A prosthetic hand is turned on its wrist by the wearer's other hand and must stay where it is left. This part lies between the fixed wrist ring and the hand's base. It is their bearing and the upper of two friction faces.

Heights are from the wrist ring's flat top.

- Wrist ring, anodised aluminium: 45 mm outside, bore 40.6 mm, with a floor inside the bore at −1.7 mm.
- Hand's base, the same metal: flat underside 45 mm across, with a spigot 37.9 mm in diameter and 2.3 mm long that reaches into the bore.
- The spigot's end stays at least 0.3 mm off the floor. The base sits no more than 1.5 mm above the ring.
- 280 N presses the faces together. This one should then hold about 1.2 N m and turn without sticking.
- Sweat and dust; no lubrication.
- 600 a year.

The part has to slide smoothly on aluminium, dry, and still give steady friction. Acetal does both. At a coefficient of 0.2, 280 N on a mean radius of 21.4 mm holds 1.2 N m. The pressure is only about 1 MPa on the ring's top.

It is turned in one piece, as a flange with a collar. The flange is 1 mm thick and 45 mm across, flush with its neighbours. It holds the spigot's end 0.4 mm above the floor, so the hand rides on the flange alone and 0.1 mm of wear is allowed for.

The collar centres the hand. It is 40.5 mm outside and 38 mm inside, which leaves 0.1 mm of play on the diameter at each fit. The ring is fixed to neither side and can slip on whichever face moves more easily. The collar is 1.3 mm long, so it ends level with the spigot and clears the floor too. A 0.3 mm chamfer leads it into the bore.

CAD program (build123d, mm):

```python
"""Friction ring."""

from build123d import *

EDGE = 0.3  # edge break and lead-in
WRIST_D = 45
FRICTION_T = 1
COLLAR_D, COLLAR_L, COLLAR_PLAY = 40.6, 1.3, 0.1  # the friction ring floats, and its collar is the wrist's bearing
SPIGOT_D = 38


def turned(*corners):
    """A piece revolved about z from its half section: (radius, z), or (radius, z, chamfer)."""
    with BuildPart() as piece:
        with BuildSketch(Plane.XZ) as section:
            with BuildLine():
                Polyline([c[:2] for c in corners], close=True)
            make_face()
            for r, z, size in (c for c in corners if len(c) == 3):
                chamfer(section.vertices().sort_by_distance((r, z, 0))[0], size)
        revolve(axis=Axis.Z)
    return piece.part


COLLAR_R = (COLLAR_D - COLLAR_PLAY) / 2
FRICTION_SECTION = [(SPIGOT_D / 2, -COLLAR_L), (COLLAR_R, -COLLAR_L, EDGE), (COLLAR_R, 0), (WRIST_D / 2, 0), (WRIST_D / 2, FRICTION_T), (SPIGOT_D / 2, FRICTION_T)]

result = turned(*FRICTION_SECTION)
```
